- Lever under a drone's control surface, through which a servo's pushrod turns it. One design serves ailerons, elevator and rudders: 150 a year.
- Datum: hinge axis, and the flat underside of the surface, which lies 11 mm below that axis on the tail and 16.5 mm on the ailerons.
- It is screwed to the underside by two 4.2 mm tapping screws, 22 and 48 mm behind the axis.
- The servo's arm is 36 mm. The horn must multiply its torque by 1.35 to 1.6 on every surface, with the pushrod's pin straight below the hinge axis at neutral.
- The rod end is 8 mm wide and runs 21 mm beside the line of the screws. Its pin ends in an M4 thread with a nut.
- Load: 208 N in service, 670 N when the servo stalls.

A pin 39 mm below the surface suits all five places. On the tail the lever is 39 + 11 = 50 mm, a ratio of 1.39; on the ailerons 55.5 mm gives 1.54.

The horn is an angle bent from 4 mm 5052 sheet, an alloy that takes the 6 mm inside radius without cracking. One leg is the foot, 46 mm long and 29 wide, with two 4.5 mm holes. The other is the blade. Its outer face is 17 mm from the screws' line, so an 8 mm rod end beside it runs at 21.

The screws sit behind the hinge but the pin must lie under it, so the blade leans forward from its foot to a rounded eye. At stall its root carries 670 × 39 = 26 N m over 46 × 4 mm, only 19 MPa.

The foot is weaker, and sets the sheet's thickness. The screws hold it 15 mm beside the middle of the blade, so the same 26 N m twists it: 3 × 26 000 / (46 × 4²) = 106 MPa of shear, just under the 110 or so at which 5052-H32 yields. In service it is 33 MPa. In 3 mm sheet the twist at stall would be 190 MPa, and a stalled servo could bend the horn for good.

The pin's hole is 4.1 mm, drilled after bending, so that its height does not depend on the bend.

The part in build123d (millimetres):

```python
"""Horn."""

from build123d import *

CLEAR = {3: 3.4, 4: 4.5, 5: 5.5, 6: 6.6, 8: 9, 10: 11, 12: 13.5}
CLOSE = {4: 4.1, 6: 6.1, 8: 8.2, 10: 10.2, 12: 12.2}  # holes for bolts that locate
HORN_HIGH, HORN_T, HORN_R, HORN_X, HORN_SCREWS = 39, 4, 6, 17, (22, 48)
HIGH = (Align.CENTER, Align.CENTER, Align.MAX)
ACROSS = Plane.YZ.location  # sketch x aft, sketch y up, z to the left wing
AHEAD = Rot(90, 0, 0)


def drilled(places, d, depth):
    """Holes that go in against the z axis of each place."""
    with Locations(*places):
        Cylinder(d / 2, depth, align=HIGH, mode=Mode.SUBTRACT)


def circles(points, d):
    with Locations(*points):
        Circle(d / 2, mode=Mode.SUBTRACT)


def bent_strip(corners, thick, r):
    """The section of a bent sheet: corners run along one face, the metal lies to their left, and all bends turn left."""
    points = [Vector(p) for p in corners]
    ways = [(b - a).normalized() for a, b in zip(points, points[1:])]
    lefts = [Vector(-w.Y, w.X) for w in ways]
    shifts = [lefts[0], *((a + b) / (1 + a.dot(b)) for a, b in zip(lefts, lefts[1:])), lefts[-1]]
    inner = [p + s * thick for p, s in zip(points, shifts)]
    with BuildSketch() as sketch:
        with BuildLine():
            FilletPolyline(*points, radius=r + thick)
            FilletPolyline(*inner, radius=r)
            Line(points[0], inner[0])
            Line(points[-1], inner[-1])
        make_face()
    return sketch.sketch


HORN_BASE = (-12, 12, 58)  # its free edge, and its front and rear ends


def horn_blade():
    """Seen from the left, x aft and y up from the surface."""
    _, front, rear = HORN_BASE
    knee = -HORN_T - HORN_R - 1
    with BuildSketch() as sketch:
        Polygon((front, 0), (front, knee), (-5, 5 - HORN_HIGH), (3, -6.3 - HORN_HIGH), (rear, knee - 10), (rear, 0), align=None)
        with Locations((0, -HORN_HIGH)):
            Circle(7)
        circles([(0, -HORN_HIGH)], CLOSE[4])
    return sketch.sketch


edge, front, rear = HORN_BASE
section = bent_strip([(HORN_X, -HORN_HIGH - 10), (HORN_X, 0), (edge, 0)], HORN_T, HORN_R)
with BuildPart() as part:
    extrude(section.moved(AHEAD), rear + 10, both=True)
    extrude(horn_blade().moved(ACROSS), HORN_X + 1, both=True, mode=Mode.INTERSECT)
    drilled([Pos(0, y, 0) for y in HORN_SCREWS], CLEAR[4], HORN_T)

result = part.part
```
